Fingers must stay away from two driven film rollers, yet the operator has to open this guard to thread the film and wants to see the film when it is shut. It turns on two 8 mm pins on one upright axis, between plates 564 mm apart. From the axis, x runs along the guard and y outward. The rollers, 70 mm across, stand at x 130 and 226, y −68, and a 32 mm idler at x 275, y −10. A magnetic catch of 40 N, which is also the coded safety switch that lets the rollers run only while the guard is shut, fills x 156 to 200, y −14 to 10.5 under the upper plate, 24 mm deep. Nothing may reach past y 14, where loads go by. It should open beyond 100 degrees. Indoors, 300 a year.

A shallow channel in 1.5 mm DC01 sheet does it with one cut, two bends and a small pad welded on. The top and bottom flanges, 24 mm deep, stiffen the face and hold the 8.3 mm hinge holes. It is 560 mm high, which leaves room for a plastic washer at each end and 1 mm of play.

The face lies at y 12, and its inner side at 10.5. It runs to x 296, past both rollers. The upper flange is cut away from x 150 for the catch and the idler, and the lower one from x 255 for the idler. Each cut takes only the 3 mm of the bend off the face; just a relief slit 2 mm wide, where the flange ends, goes 6 mm deep. This leaves a slot of 5.6 mm under the upper plate, and one of 4.6 mm over the lower plate, or 5.6 mm when the gate is lifted by its play. For these, 10 mm of distance is enough (ISO 13857), and the roller at x 226 is over 40 mm away. Cuts 6 mm deep all along would open either slot to 8.6 mm, behind which fingers need 80 mm, and the roller is less than 50 mm away.

Forty upright slots, 70 by 6 mm, show the film. The driven rollers stay 43 mm behind them, out of a fingertip's reach.

There is no handle, because it would catch on the load. The free edge serves: the holding magnet's 40 N at x 190 lets go at about 26 N there.

The safety switch in the catch closes only to its own coded magnet: with plain sheet the rollers would not start. So the face has two 3.2 mm holes for that magnet opposite the catch, at x 160 and 176, 15 mm below the upper plate. Beside it, at x 182 to 198, a steel pad 16 mm square and 6 mm thick is welded on where the catch's holding magnet lands: across an open gap most of the 40 N would be lost, and the gate would not stay shut. Two short beads hold the pad, along its lower edge and the side away from the coded magnet; 6 mm is thick for spot-welding to this sheet.

The catch's designer is asked to set the catch back 6 mm, to y −20 to 4.5, together with its screw and lead holes, and to choose a switch with its holding magnet toward the gate's free edge. Its coded magnet may be 24 mm wide, 18 high and 5.5 thick at most, with screws 16 mm apart; the pad then lands first. The screw heads may stand out 2 mm at most, to stay within y 14.

The part in CadQuery (millimetres):

```python
"""Gate. Its hinge is the z axis. It is pulled open by its free edge: a handle would catch on the load."""

import cadquery as cq

FLOOR_Z = (58, 66)
TOP_Z = (630, 636)
IDLERS = [(422, 355), (523, 476), (578, 484)]
GATE, GATE_WIDE, GATE_OUT, GATE_T, GATE_Z, CATCH_X = (248, 486), 296, 12, 1.5, (FLOOR_Z[1] + 1.6, TOP_Z[0] - 2.6), 426
PIN_D = 8
BEND_SLIT = (2, 6)  # width and depth of the relief where a flange ends
# Opposite the catch, in x from its middle: the coded magnet's screws, and the steel pad on which the holding magnet lands
CODE_SCREWS, GATE_PAD, GATE_PAD_T, LANDING_Z = (-18, -2), (4, 20), 6, TOP_Z[0] - 15


def block(xs, ys, zs):
    size = [abs(b - a) for a, b in (xs, ys, zs)]
    return cq.Workplane("XY").box(*size).translate(tuple(sum(s) / 2 for s in (xs, ys, zs)))


(low, high), t = GATE_Z, GATE_T
catch, inside = CATCH_X - GATE[0], GATE_OUT - t

# every bend has one thickness of inside radius
gate = block((-10, GATE_WIDE), (-12, GATE_OUT), (low, high)).edges("|X and >Y").fillet(2 * t)
gate = gate.cut(block((-10, GATE_WIDE), (-12, inside), (low + t, high - t)).edges("|X and >Y").fillet(t))

for start, edge, inward in ((catch - 28, high, -1), (IDLERS[1][0] - GATE[0] - 20, low, 1)):
    for end, deep in ((GATE_WIDE, 2 * t), (start + BEND_SLIT[0], BEND_SLIT[1])):  # only the bend goes, to keep fingers out
        gate = gate.cut(block((start, end), (-13, GATE_OUT + 1), (edge, edge + inward * deep)))

gate = gate.cut(cq.Workplane("XY", origin=(0, 0, low)).circle((PIN_D + 0.3) / 2).extrude(high - low))
gate = gate.cut(
    cq.Workplane("XZ", origin=(catch, GATE_OUT, LANDING_Z))
    .pushPoints([(u, 0) for u in CODE_SCREWS])
    .circle(3.2 / 2)
    .extrude(t)
)
gate = gate.union(
    block([catch + u for u in GATE_PAD], (inside - GATE_PAD_T, inside), (LANDING_Z - 8, LANDING_Z + 8))
)  # welded on
gate = gate.cut(
    cq.Workplane("XZ", origin=(GATE_WIDE / 2 - 15, GATE_OUT, (low + high) / 2))
    .rarray(26, 90, 8, 5)
    .slot2D(70, 6, 90)
    .extrude(t)
)

result = gate
```
